Under the spray tank of a drone is a wide outlet neck, through which the tank can also be cleaned. We need the piece that closes it and connects the pump's suction hose.

From the neck's end face, measuring toward the tank: an M42 x 2 outside thread runs to 9 mm, and the tank's underside is at 15 mm. On the end face lies a rubber ring, 41.5 mm outside and 31.5 mm inside, 1.6 mm thick when squeezed.

The hose fitting is a bought elbow with a G1/4 outside thread 7 mm long. It seals with an O-ring under its 16 mm hexagon, so it needs a smooth flat face round the thread.

Liquid stands about 200 mm above, some 20 mbar. The 12 mm hose tugs at the elbow and vibrates in flight. Pesticides wet it inside and out. Production is 200 a year.

Pressure is next to nothing; the fine G1/4 thread under a tugging hose is the harder duty. Acetal is stiffer than HDPE, creeps less under a tightened fitting and cuts to a clean thread. At 200 a year it is turned from bar and tapped.

The end is 9 mm thick, so the elbow's 7 mm thread is fully engaged, about five turns, with 2 mm to spare. The flat outer face takes the O-ring.

The skirt reaches 12 mm past the sealing face. With the rubber at 1.6 mm it ends 10.4 mm up the neck and stays 4.6 mm clear of the tank. A 4 mm relief behind the thread gives the tool its run-out and keeps the sealing face flat. That leaves 6.6 mm of engaged thread, a little over three turns, which is ample for 20 mbar.

The outside is 50 mm, a 4 mm wall over the thread. The rim has a 1.5 mm chamfer. The cap comes off for cleaning, and a smooth round set on rubber would give a wet glove no hold, nor a spanner while the elbow is tightened. So two flats are milled 46 mm apart, from the outer face 8 mm toward the tank: a 46 mm spanner frees the cap, and holds it while the elbow is tightened. The flats stay on the solid end, 1 mm short of the sealing face, and leave the wall over the thread whole.

The model, in CadQuery:

```python
"""Outlet cap. z = 0 is the face that bears on the rubber ring, 1.6 mm off the neck's end face; the tank lies toward -z."""

import cadquery as cq

RELIEF_L = 4
OUTLET_D = 42
CAP_WALL = 4
OUTLET_CAP_DEPTH = 12
OUTLET_CAP_TOP = 9
PORT_D = 13.157
SPANNER_FLATS = 46
SPANNER_L = 8  # stays on the solid end, clear of the thread's wall


def spun(profile):
    """A solid of revolution about z from (radius, height) corners."""
    return cq.Workplane("XZ").polyline(profile).close().revolve(360, (0, 0), (0, 1))


neck = OUTLET_D
depth = OUTLET_CAP_DEPTH
top = OUTLET_CAP_TOP
hole = PORT_D

r, relief = neck / 2 + CAP_WALL, neck / 2 + 0.2

body = spun([(hole / 2, 0), (relief, 0), (relief, -RELIEF_L), (neck / 2, -RELIEF_L), (neck / 2, -depth), (r, -depth), (r, top - 1.5), (r - 1.5, top), (hole / 2, top)])

flats = (
    cq.Workplane("XY")
    .workplane(offset=top)
    .rarray(SPANNER_FLATS + r, 1, 2, 1)
    .rect(r, 3 * r)
    .extrude(-SPANNER_L)
)

result = body.cut(flats)  # two flats for a spanner
```
